Fill the space behind a fibre ferrule so that it can't move when a plug pushes on it with 11.8 N. From the steel plate on the ferrule's back (7 x 3 mm, centred on the port's axis) to the housing's bulkhead is 1.5 mm at axis height; the bulkhead leans 1 degree toward the ferrule going up. The bay is 11.2 wide and reaches from 5.15 below the axis to 4.15 above. Fibres run back along the axis, and two pin ends, 0.7 in diameter and 4.6 apart, stand 0.45 out of the plate. The plate can drop off downward unless something is under it. The part goes in upward, toward the roof, after the fibres are in place, at 0 to 70 °C; 100,000 a year.

Since the fibres are already there, the shape is a U, open toward the roof, that straddles them. Its slot is 5.6 wide and so clears the pin ends, which span 5.3.

Castings and mouldings vary by more than the play I can allow. The body is therefore only 1.25 thick, and two narrow ribs on its back reach 0.1 past the nominal gap and crush on fitting. They follow the bulkhead's 1 degree, so they touch over 3 mm of height. Under the plug's push they see 11.8 / (2 x 0.2 x 3) = 10 MPa.

The tolerances set the ribs' reach. With the usual 0.05 on the casting and 0.03 each on the clip, the ferrule and the receptacle in front of it, the gap varies by sqrt(0.05² + 3 x 0.03²) = 0.07. Ribs that reach only 0.04 past the nominal gap would leave the ferrule 0.03 loose in a wide one; at 0.1 they are still squeezed by 0.03 there. In a narrow one they must give way by 0.17 of the 0.35 that they stand out from the body, so they are only 0.2 wide and crush easily.

Polycarbonate, flame-retardant, is tough enough to crush there without cracking. It is injection-moulded in two halves that part on the front face. A ledge 0.8 deep on that face runs 0.05 under the steel plate and keeps it from dropping. The outside is 10.6 x 9.1, loose in the bay.

CAD program (OpenSCAD, mm):

```openscad
/* Ferrule clip. Wedges ferrule and receptacle forward, and leads the plug's push into the bulkhead, whose draft its crush ribs follow. */

$fn = 96;

DRAFT = 1;
NOSE_FLOOR = 1.6;
NOSE_ROOF = 10.9;
BAY_HALF = 5.6;
CRUSH = 0.1;  // the ferrule clip's ribs stand so far into the bulkhead: more than the gap varies, 0.07
PORT_Z = 6.75;
MT_SHOULDER = [2, 7, 3];
CLIP = 1.5;
PORT_LOW = NOSE_FLOOR + 0.1 - PORT_Z;
PORT_HIGH = NOSE_ROOF - 0.1 - PORT_Z;

low = PORT_LOW;
high = PORT_HIGH;
back = CLIP - 0.25;
lean = tan(DRAFT);
eps = 0.01;

// A rounded rectangle between these edges at x = 0, drawn out along x
// from start to end; a positive taper narrows it toward +x.
module span(y0, y1, z0, z1, radius, start, end, taper = 0) {
    rotate([90, 0, 90])
        hull()
            for (y = [y0 + radius, y1 - radius], z = [z0 + radius, z1 - radius])
                translate([y, z, start])
                    cylinder(
                        h = end - start,
                        r1 = radius - start * tan(taper),
                        r2 = radius - end * tan(taper)
                    );
}

// the body narrows toward the bulkhead, and its notch widens
module notch() {
    span(-2.8, 2.8, -0.9, 2 * high, 0.6, -eps, 2 * CLIP, -DRAFT);
}

module clip() {
    difference() {
        span(0.3 - BAY_HALF, BAY_HALF - 0.3, low, high, 0.5, 0, back, DRAFT);
        notch();
    }
}

module rib() {
    rotate([90, 0, 0])
        linear_extrude(height = 0.2, center = true)
            polygon([
                [back - eps, -1.7],
                [back, -1.7],
                [CLIP + CRUSH + 1.5 * lean, -1.5],
                [CLIP + CRUSH - 1.5 * lean, 1.5],
                [back, 3],
                [back - eps, 3]
            ]);
}

// ledge under the steel plate
module ledge() {
    span(-3.5, 3.5, -2.55, -MT_SHOULDER[2] / 2 - 0.05, 0.3, -0.8, eps);
}

union() {
    clip();
    for (side = [-1, 1])
        translate([0, side * 3.3, 0])
            rib();
    ledge();
}
```
